A toy's water tank is filled through a neck and closed by a plastic stopper that also holds a decorative lid in place. Please design what goes between neck and stopper.

Take the top of the neck as zero. Its bore is about 8.3 mm and its outside 11. The stopper is 5.2 across and reaches 3.5 down; it has its own air groove, so don't add a vent. The toy's shell covers the neck with a flat ring whose underside is 1.2 above zero. Children pull the stopper out and push it back at every filling, and 4 to 12 N feels right. Our pipette's tip is 3 mm and must pass. The piece must not come out with the stopper. Water only, room temperature, 100,000 a year.

The stopper needs a soft grip that recovers after many fillings, so this is a pressed silicone sleeve with a flange.

The sleeve is 8.7 mm outside and 4 long, slightly larger than the neck, so it seals there by itself. Its bore is 4.8 to 4.9 mm. The free wall of 1.9 mm has only about 1.5 mm between neck and stopper, so it is squeezed by a fifth. That squeeze makes both the holding force and the seal, except at the stopper's air groove, where some water can seep out if the toy is tipped over; the pull still has to be measured against 4 to 12 N. The bore also passes the 3 mm pipette with room to spare.

The flange is 10.8 mm across, within the neck's outside, and 1.4 thick under a ring that leaves 1.2. The shell therefore clamps it by 0.2 mm, and it stays put when the stopper is pulled. A 0.6 mm chamfer at the lower end helps it into the neck.

CAD program (CadQuery, mm):

```python
"""Filler seal. Stays in the filler neck, under the shell; z = 0 lies on the neck. The lid's stopper squeezes its wall by a fifth."""

import math
import cadquery as cq

DRAFT = 0.6
FILLER_BORE = 8.2
STOPPER_D = 5.2
FILLER_FLANGE = 1.4


def tan(degrees):
    return math.tan(math.radians(degrees))


def post(d, root, tip):
    """A boss or core pin along z: d across at its tip, and wider toward its root by the draft."""
    height = abs(tip - root)
    return cq.Workplane(
        obj=cq.Solid.makeCone(
            d / 2 + height * tan(DRAFT),
            d / 2,
            height,
            cq.Vector(0, 0, root),
            cq.Vector(0, 0, tip - root),
        )
    )


seal = (
    post(FILLER_BORE + 2.6, 0, FILLER_FLANGE)
    .union(post(FILLER_BORE + 0.5, 0, -4))
    .faces("<Z")
    .edges()
    .chamfer(0.6)
    .cut(post(STOPPER_D - 0.4, 2, -5))
)

result = seal
```
